Two roller switches stop a motor-driven carriage at either end of its travel, and this part carries them and their wiring between two blocks whose tops lie 44 mm above the base. In mm from the rear block's middle (x) and from the pull line (y), the blocks have M3 threads at x = 0 and 178, each at y = 28 and 48; the switches, 6.4 mm thick with two 2.35 mm holes, for M2 screws, 9.5 mm apart, belong at x = 58.5 and 122.5. The carriage's side that presses the rollers runs at y = 18: a switch trips when its holes are 14.8 mm from it and bottoms at 14.0 mm, so the distance is set after assembly. The carriage passes 41 mm above the base, the deck's underside is at 58.5 mm, and 300 sets are built yearly.

Only 0.8 mm lies between a switch that trips and one that is crushed, and the parts in between cannot be relied on to add up that closely. Both switches therefore sit on one strip, which slides across as a whole. Its four slots, 6 × 3.4 mm, give an M3 screw 1.5 mm either way.

The strip is 2 mm 304, laser-cut, drilled, tapped and tumbled. It measures 190 × 36 mm and reaches over both blocks. The rollers push in the plane of the sheet, where it is 36 mm deep, so it does not give way. That width also holds the switches along the inner edge and cable tie mounts along the outer one. The inner edge lies 4 mm from the carriage's moving side.

The switches screw into M2 threads in the strip, five turns in 2 mm. Nuts underneath would take 1.6 of the 3 mm that remain to the carriage.

The model, in FreeCAD:

```python
"""Switch bracket. Spans both end blocks, with x from the middle of the rear one (the thrust block), y from the pull line and z from the blocks' tops.
Its slots set how far the riser, the part of the carriage that runs past the switches, presses the rollers."""

import FreeCAD as App
import Part
from FreeCAD import Vector

CLEAR = {3: 3.4, 4: 4.5, 5: 5.5, 6: 6.6, 8: 9}  # ISO 273 medium
CLAMP_X = 312
TRAVEL = (-5, 40)
ROD_Y = 38
CARRIAGE_L = 94
BUFFER_L = 12
THRUST_T = 18
END_T = 12
THRUST_FACE = CLAMP_X + TRAVEL[0] - CARRIAGE_L / 2 - BUFFER_L
END_FACE = CLAMP_X + TRAVEL[1] + CARRIAGE_L / 2 + BUFFER_L
THRUST_X, END_X = THRUST_FACE - THRUST_T / 2, END_FACE + END_T / 2
PLATE_T = 2  # the strip's thickness
RISER_L = 40
RISER_Y = (-56, 18)
SWITCH_HOLES, SWITCH_PRESSED = 9.5, 14.3  # SWITCH_PRESSED: holes to the riser's side; it trips at 14.8 and bottoms at 14
SWITCH_Y, SWITCH_IN = RISER_Y[1] + SWITCH_PRESSED, 10.5  # SWITCH_IN: from the riser's last place; each trips 2 before the buffers
HOME_X = CLAMP_X + TRAVEL[0] - RISER_L / 2 + SWITCH_IN
LIMIT_X = CLAMP_X + TRAVEL[1] + RISER_L / 2 - SWITCH_IN
STRIP_Y, STRIP_R, STRIP_SLOTS, STRIP_SLOT_L = (22, 58), 2, 20, 6  # switch bracket
STRIP_SCREWS = [(x, ROD_Y + side * STRIP_SLOTS / 2) for x in (THRUST_X, END_X) for side in (-1, 1)]
SWITCH_SCREWS = [(x + side * SWITCH_HOLES / 2, SWITCH_Y) for x in (HOME_X, LIMIT_X) for side in (-1, 1)]


def slot(x, y, length, width, height):
    """Slot along y, centred on (x, y), with its overall length."""
    r = width / 2
    h = length / 2 - r
    a, b = Vector(x + r, y + h, 0), Vector(x - r, y + h, 0)
    c, d = Vector(x - r, y - h, 0), Vector(x + r, y - h, 0)
    wire = Part.Wire([
        Part.Arc(a, Vector(x, y + h + r, 0), b).toShape(),
        Part.LineSegment(b, c).toShape(),
        Part.Arc(c, Vector(x, y - h - r, 0), d).toShape(),
        Part.LineSegment(d, a).toShape(),
    ])
    return Part.Face(wire).extrude(Vector(0, 0, height))


span = END_X - THRUST_X
bracket = Part.makeBox(span + END_T, STRIP_Y[1] - STRIP_Y[0], PLATE_T, Vector(-END_T / 2, STRIP_Y[0], 0))
corners = [e for e in bracket.Edges if abs(e.CenterOfMass.z - PLATE_T / 2) < 0.01]
bracket = bracket.makeFillet(STRIP_R, corners)

holes = [Part.makeCylinder(1, PLATE_T, Vector(x - THRUST_X, y, 0)) for x, y in SWITCH_SCREWS]  # M2
slots = [slot(x - THRUST_X, y, STRIP_SLOT_L, CLEAR[3], PLATE_T) for x, y in STRIP_SCREWS]
bracket = bracket.cut(holes + slots)

result = bracket
Part.show(result)
```
